Between the vertebrae of a flexible arm sits a spring that makes every gap take its share of the bend. Design the soft grade; a harder grade, 18.1 mm across and plain, is used lower down, and an assembler must not confuse the two.

The gap is a spiral space, one right-handed turn of 4.3 mm pitch, with 3.0 mm between its faces. The faces begin 5.7 mm from the arm's axis. Inside is a hub of 4.7 mm radius; outside, a fence of 9.15 mm inner radius and 1.5 mm height stands on the lower face. At the start of the turn a lug 1.2 mm high stands on the lower face, up to about 11° from where the spiral splits.

A gap should give about 3.5° under 0.2 N m, in any direction, and reaches 7.3° at full bend. The spring must not bulge over the fence, where cords run, and must not rattle when the arm is straight. 3,400 a year.

The shape follows the gap: one spiral turn, which starts at 11.5° so that it clears the lug. I press it from silicone of 60 Shore A, which springs back well after long bends. At 3,400 a year a simple press mould is worthwhile.

The section is 3.08 mm high in a 3.0 mm gap, so in a straight arm it is slightly squeezed all round and can't rattle. In a bend the opening side comes free, and the closing side holds it. It runs from 11.6 mm inside, just within the supporting faces, to 16.8 mm outside.

Rubber changes shape but hardly volume, so it needs somewhere to go. At 7.3° the outer edge is squeezed by 8.4 x tan 7.3° = 1.1 mm. The section is 2.6 mm wide in a space of 4.45 mm, which leaves room to bulge on both sides.

So slim a ring would wander. Six round nubs reach out to 9.0 mm and centre it within the fence. They also mark the soft grade at a glance. The stiffness is an estimate, to be measured on the first pressings.

The model, in CadQuery:

```python
"""Soft cushion. It is slim, and six nubs centre it in the fence.

The origin is on the arm's axis, level with the middle of the gap opposite the split; z points up the arm, and the split is at 100 degrees from x.
"""

import math

import cadquery as cq

PITCH = 4.3
FLIGHT_T = 1.3
LINE_R = 10.6
SPLIT_ANGLE, SPLIT_GAP = 100, 3  # degrees: where the spiral splits, at the back of the arm, and how far from there a turn starts and ends
FENCE_H = 1.5
CUSHION_BORE, CUSHION_SQUEEZE, CUSHION_START, CUSHION_NUB_D = 11.6, 0.08, 11.5, 1.3
HARD_CUSHION_D, SOFT_CUSHION_D = 18.1, 16.8  # 80 and 60 Shore A; at full bend a soft one fills 88% of its room


def helix_z(angle):
    """Height of the middle of the gap, at an angle in the arm's frame."""
    return PITCH * ((angle - SPLIT_ANGLE) % 360 - 180) / 360


def one_turn(section, start=SPLIT_GAP, end=360 - SPLIT_GAP):
    """A section swept along one right-handed turn of the gap's helix, between two angles from the split."""
    path = cq.Wire.makeHelix(PITCH, PITCH * (end - start) / 360, LINE_R)
    return (
        section.sweep(path, isFrenet=True)
        .rotate((0, 0, 0), (0, 0, 1), SPLIT_ANGLE + start)
        .translate((0, 0, helix_z(SPLIT_ANGLE + start)))
    )


def on_helix(angle, r):
    """A point halfway up the gap, at an angle from the split."""
    a = math.radians(SPLIT_ANGLE + angle)
    return (r * math.cos(a), r * math.sin(a), helix_z(SPLIT_ANGLE + angle))


def cushion_section(across):
    half = (PITCH - FLIGHT_T + CUSHION_SQUEEZE) / 2
    return (
        cq.Workplane("XZ")
        .polyline([(CUSHION_BORE / 2, -half), (across / 2, -half), (across / 2, half), (CUSHION_BORE / 2, half)])
        .close()
    )


nubs = (
    cq.Workplane("XY")
    .pushPoints([on_helix(a, (HARD_CUSHION_D - CUSHION_NUB_D) / 2 - 0.05) for a in range(20, 360, 60)])
    .cylinder(FENCE_H, CUSHION_NUB_D / 2)
)

result = one_turn(cushion_section(SOFT_CUSHION_D), CUSHION_START).union(nubs)
```
